A driven rail wheel turns with its axle between two upright plates, each holding one bearing. This is that plate. Forty-eight a year.

Heights are from the rail top, sideways sizes from the rail's middle. The axle is 100 mm up. The bearing is 90 mm outside and 28 wide, with its inner face 43 mm out. The unit's outer face may lie at most 75 mm out. A round cap of 130 mm, with three M8 screws on a 55 mm radius, closes the bearing from outside; its spigot must reach the outer ring. A top plate's underside is 210 mm up, and two end plates stand 360 mm apart, the axle midway. All these are joined for good.

Keep at least 8 mm above the rail, which has crests. The wheel carries up to 80 kN, half on each bearing. Wet ore dust.

Both bearings must line up after the housing has been joined, so the order of work shapes this plate. It is cut from 32 mm S355 by plasma, welded into the housing, and only then bored 90 mm and faced for the cap.

The thickness follows from the bearing: from 43 to 75 mm out is 32. Facing takes 1 mm over a 132 mm circle, which leaves 3 mm beyond the bearing for the cap's spigot. Under 40 kN the seat sees 40,000 / (90 × 28) = 16 MPa.

The plate is 360 x 200 mm, to fit between end plates and under the top plate, with its lower edge 10 mm above the rail. The bore lies 10 mm below the plate's middle, and 45 mm of steel remain beneath it. Three M8 threads take the cap. Two 9 mm holes, 280 mm apart, hold the plate on the mill.

The part in build123d (millimetres):

```python
"""Housing side.

The origin is the middle of its inner face, 110 mm above the rail top and 43 mm out from the rail's middle; y points up and z outward.
The heights below count from the foot of the rail's beam, 300 mm under the rail top.
"""

import math
from build123d import *

FACING = 1  # what is cut off a plate to give a flat seat
TOOLING_HOLE = 9  # for the screws that hold a plate on the mill
RAIL_TOP = 300
LEG_FOOT_W = 400
LEG_FOOT = 530
WHEEL_D = 200
AXLE_Z, HOUSING_LOW, HOUSING_TOP, HOUSING_SIDE, HOUSING_END = RAIL_TOP + WHEEL_D / 2, 310, 20, 32, 20
HOUSING_H = LEG_FOOT - HOUSING_TOP - HOUSING_LOW
WHEEL_BEARING = (50, 90, 28)
CAP_D = 130
CAP_SCREWS = 55
HOUSING_TOOLING = 280


def pair(apart, x=0, y=0):
    return [(x - apart / 2, y), (x + apart / 2, y)]


def ring(radius, count, start=0, x=0, y=0):
    return [(x + radius * math.cos(a), y + radius * math.sin(a)) for a in (math.radians(start + 360 * k / count) for k in range(count))]


def plate(long, wide, t, *holes, corner=0):
    """A rectangular plate on z = 0, with round holes."""
    with BuildPart() as piece:
        with BuildSketch():
            RectangleRounded(long, wide, corner) if corner else Rectangle(long, wide)
            for d, places in holes:
                with Locations(*places):
                    Circle(d / 2, mode=Mode.SUBTRACT)
        extrude(amount=t)
    return piece.part


axle = AXLE_Z - HOUSING_LOW - HOUSING_H / 2
with BuildPart() as side:
    add(plate(LEG_FOOT_W - 2 * HOUSING_END, HOUSING_H, HOUSING_SIDE, (WHEEL_BEARING[1], [(0, axle)]), (8, ring(CAP_SCREWS, 3, 90, y=axle)), (TOOLING_HOLE, pair(HOUSING_TOOLING))))
    with Locations((0, axle, HOUSING_SIDE)):
        Cylinder(CAP_D / 2 + 1, 2 * FACING, mode=Mode.SUBTRACT)

result = side.part
```
